- Job: one of two upright plates that join the side plates of a tug's two-wheel drive housing and carry the pin on which the housing rocks.
- Datum: the rocking pin's axis, 124 mm above the floor. The pin is 16 mm and must line up through both plates, which stand 84 mm apart.
- Side plates: inner faces 60 mm to each side, reaching from 99 mm below the datum to 1 mm above.
- A gearmotor stands 5 mm off the outer face. An M6 jack screw, 47 mm to one side and 49 mm below the datum, must push it away to tension a chain.
- Cables cross over the plate on the centreline, into a channel whose floor is 18 mm above the datum. Their clip has an M4 screw 15.5 mm to the side.
- Load: about 1.2 kN at the pin in a skid stop.
- 300 a year, indoors.

The plate has to tie two side plates together and hold a pin in line with its twin. I laser-cut it from 7.94 mm S235 and weld it in. It is 120 mm wide, to fit between the side plates, and its sides stop 5 mm short of their upper and lower edges, which leaves a step for the weld.

Welding pulls the plates about, so the 16 mm hole is reamed afterwards, through both plates in one pass. At 1.2 kN the pin presses on it with 1,200/(16 × 7.94) = 9.4 MPa.

The M6 for the jack screw is tapped straight through, 13 mm from the side edge. From 4 mm below the pin's axis the outline slopes in to a 40 mm wide top, level with the cable channel's floor. The clip's M4 thread goes into that top edge, 10 mm deep, and passes beside the pin's hole. A 70 x 44 mm window lies below the pin.

The model, in CadQuery:

```python
"""Drive cross plate. Origin on the rocking pin."""

import cadquery as cq

HEAVY_T = 7.94
PITCH = {3: 0.5, 4: 0.7, 5: 0.8, 6: 1, 8: 1.25, 10: 1.5, 12: 1.75}
EDGE_THREAD = 10
CLIP_REACH = 15.5
WHEEL_D = 150
AXLE_Z = WHEEL_D / 2
SIDE_PLATE_X = 60
SIDE_PLATE_H = 100
CROSS_PLATE_Z = (30, 142)
JACK_X = -47
ROCK_Z = 124
ROCK_D = 16


def turned(profile):
    """A piece turned about z from its half section, given as (radius, z)."""
    return cq.Workplane("XZ").polyline(profile).close().revolve(360, (0, 0, 0), (0, 1, 0))


def mirrored(side):
    """An outline from the corners of its +x side."""
    return [*side, *[(-x, y) for x, y in side[::-1]]]


def blind_thread(d, deep):
    """The room of a blind tapped hole, down from z = 0: the thread, and three pitches of tap drill under it."""
    core, floor = tap_drill(d) / 2, deep + 3 * PITCH[d]
    return turned([(0, 0), (d / 2, 0), (d / 2, -deep), (core, -deep), (core, -floor), (0, -floor - 0.6 * core)])


def tap_drill(d):
    return round(d - PITCH[d] + 0.01, 1)


low, top, shoulder = CROSS_PLATE_Z[0] - ROCK_Z, CROSS_PLATE_Z[1] - ROCK_Z, AXLE_Z + SIDE_PLATE_H / 2 - 5 - ROCK_Z
side = [(SIDE_PLATE_X, low), (SIDE_PLATE_X, shoulder), (20, top)]
window = (
    cq.Workplane("XY", origin=(0, AXLE_Z - ROCK_Z - 5, 0))
    .rect(70, 44)
    .extrude(HEAVY_T)
    .edges("|Z")
    .fillet(12)
)
edge_thread = (
    blind_thread(4, EDGE_THREAD)
    .rotate((0, 0, 0), (1, 0, 0), -90)
    .translate((CLIP_REACH, top, HEAVY_T / 2))
)

plate = (
    cq.Workplane("XY")
    .polyline(mirrored(side))
    .close()
    .extrude(HEAVY_T)
    .faces(">Z")
    .workplane(origin=(0, 0, 0))
    .hole(ROCK_D)  # reamed
    .pushPoints([(JACK_X, AXLE_Z - ROCK_Z)])
    .hole(6)  # tapped M6, for the screw that tensions the chain
    .cut(window)
    .cut(edge_thread)
)

result = plate
```
